Three AAA cells power the lamp of a disposable laryngoscope. Your part holds them side by side in the handle, with their contacts, and drops out with them for recycling.

Datum: its underside, which rests on a 10 mm post. The tube's bore is 25 mm. Cells are up to 10.5 mm across and 43.3 to 44.5 mm long. Four contacts of 0.2 mm strip fix to the end faces, and their sprung tongues reach in 1.8 mm to the cells. One contact also runs up the side.

Above, a spring 7 mm outside and 5.8 mm inside stands centrally on a 0.2 mm contact ring. It needs 7.6 mm up to a board whose underside is 55.7 mm above the datum in use. The board's holder, a ring 18.2 to 20.3 mm across, may sink 0.8 mm further and must stop there. A fixed ring ends at 55.7 mm too; stay clear of it. Thrust is about 8 N. 200,000 a year.

Cells that go in from the side need bays that open outward, and three side cores in an ABS mould give just that.

With their axes 7 mm off centre, the largest cells reach 24.5 mm across, inside the 25 mm bore, and stand 1.6 mm apart. Three 1.5 mm ribs fit between them and join two 1.5 mm end plates, 24.6 mm across. Overall plate height is 47.9 mm, which leaves the spring its 7.6 mm. Six windows let the contact tongues through to the cells.

Each contact sits on a 2 mm peg that is staked to a 3.2 mm head, so no screws are needed. One rib has a flat at 11.7 mm radius for the strip up the side; a second flat keeps the gate's scar off the tube.

On top, a 5.4 mm boss centres the spring. Three posts, 7 mm high, stop the board's holder after 0.8 mm and stay that far below the fixed ring.

CAD program (FreeCAD, mm):

```python
"""Carrier. Two plates on three ribs. Pegs hold the contacts outside, whose tongues reach the cells through windows."""

import FreeCAD as App
import Part
from FreeCAD import Vector
from math import cos, radians, sin, tan

DRAFT = 0.6  # degrees, on moulded walls
CELL_L = 44.3
CARRIER_D = 24.6
PLATE = 1.5
RIB = 1.5
RIB_R = 11.7
BOSS_D, BOSS_H, BOSS_LEAD, STOP_D, STOP_R, STOP_H = 5.4, 3, 0.6, 3, 10.7, 7
PEG_R = 8.5
PEG_D = 2
STAKE_D = 3.2
STAKE_H = 0.7
STRIP_T = 0.2
STRIP_W = 2.6
BEND_R = 0.8
TONGUE_ROOT = 3
TONGUE_ANGLE = 19
TONGUE_PLAY = 0.3
REACH = 1.8
SLOPE = tan(radians(DRAFT))
CARRIER_L = CELL_L + 2 * REACH

ORIGIN = Vector(0, 0, 0)
X = Vector(1, 0, 0)
Z = Vector(0, 0, 1)


def turn(angle):
    return App.Placement(ORIGIN, App.Rotation(Z, angle))


def peg_place(rib, top):
    """A contact's frame on the carrier: origin at its peg, z into the plate, x and y toward the two cells beside that rib."""
    if top:
        face = App.Placement(Vector(PEG_R, 0, CARRIER_L + STRIP_T), App.Rotation(X, 180))
    else:
        face = App.Placement(Vector(PEG_R, 0, -STRIP_T), App.Rotation())
    return turn(rib) * face * turn(135)


def placed(shape, place):
    shape = shape.copy()
    shape.Placement = place
    return shape


STRIP_AT, UPPER_LINK_AT, LOWER_LINK_AT, TERMINAL_AT = peg_place(60, False), peg_place(180, True), peg_place(300, False), peg_place(300, True)
TONGUES = [STRIP_AT, UPPER_LINK_AT, UPPER_LINK_AT * turn(90), LOWER_LINK_AT, LOWER_LINK_AT * turn(90), TERMINAL_AT * turn(90)]


def leg(rise, angle):
    """The straight length after a bend at which a strip has risen so far."""
    return (rise - BEND_R * (1 - cos(radians(angle)))) / sin(radians(angle))


TONGUE_L = leg(REACH, TONGUE_ANGLE)

staked = True

thinning = CARRIER_D / 2 * SLOPE * 2
plate = Part.makeCylinder(CARRIER_D / 2, PLATE - thinning).fuse(
    Part.makeCone(CARRIER_D / 2, 0, thinning, Vector(0, 0, PLATE - thinning))
)
top_plate = plate.mirror(Vector(0, 0, CARRIER_L / 2), Z)

rib = Part.makeBox(RIB_R, RIB, CARRIER_L, Vector(0, -RIB / 2, 0))
ribs = [rib.rotated(ORIGIN, Z, angle) for angle in (60, 180, 300)]
carrier = plate.multiFuse([top_plate] + ribs)

# the flat that the switch strip lies on
outline = [(RIB_R - BEND_R, 0), (CARRIER_D, 0), (CARRIER_D, CARRIER_L), (RIB_R, CARRIER_L), (RIB_R, BEND_R)]
strip_flat = (
    Part.Face(Part.makePolygon([Vector(x, -CARRIER_D, z) for x, z in outline + outline[:1]]))
    .extrude(Vector(0, 2 * CARRIER_D, 0))
    .rotated(ORIGIN, Z, 60)
)
carrier = carrier.cut(strip_flat)

# a second flat keeps the gate's vestige clear of the tube
gate_flat = Part.makeBox(
    CARRIER_D, 2 * CARRIER_D, 3 * CARRIER_L, Vector(-RIB_R - CARRIER_D, -CARRIER_D, -1.5 * CARRIER_L)
)
carrier = carrier.cut(gate_flat)

window_w = STRIP_W + 2 * TONGUE_PLAY
window = Part.makeBox(TONGUE_L + TONGUE_PLAY, window_w, PLATE, Vector(TONGUE_ROOT, -window_w / 2, STRIP_T))
uprights = [e for e in window.Edges if abs(e.tangentAt(e.FirstParameter).z) > 0.9]
window = window.makeFillet(TONGUE_PLAY, uprights)
for place in TONGUES:
    carrier = carrier.cut(placed(window, place))

boss = (
    Part.makeCylinder(BOSS_D / 2, BOSS_H - BOSS_LEAD, Vector(0, 0, CARRIER_L))
    .fuse(Part.makeCone(BOSS_D / 2, BOSS_D / 2 - BOSS_LEAD, BOSS_LEAD, Vector(0, 0, CARRIER_L + BOSS_H - BOSS_LEAD)))
    .cut(Part.makeCylinder(BOSS_D / 2 - RIB, BOSS_H, Vector(0, 0, CARRIER_L)))
)
stop = Part.makeCone(STOP_D / 2, STOP_D / 2 - STOP_H * SLOPE, STOP_H, Vector(STOP_R, 0, CARRIER_L))
stops = [stop.rotated(ORIGIN, Z, angle) for angle in (0, 120, 240)]
carrier = carrier.multiFuse([boss] + stops)

d = STAKE_D if staked else PEG_D
stake_h = STAKE_H * (STAKE_D / d) ** 2
peg = Part.makeCylinder(PEG_D / 2, STRIP_T).fuse(Part.makeCylinder(d / 2, stake_h, Vector(0, 0, -stake_h)))
for place in (STRIP_AT, UPPER_LINK_AT, LOWER_LINK_AT, TERMINAL_AT):
    carrier = carrier.fuse(placed(peg, place))

result = carrier.removeSplitter()
Part.show(result)
```
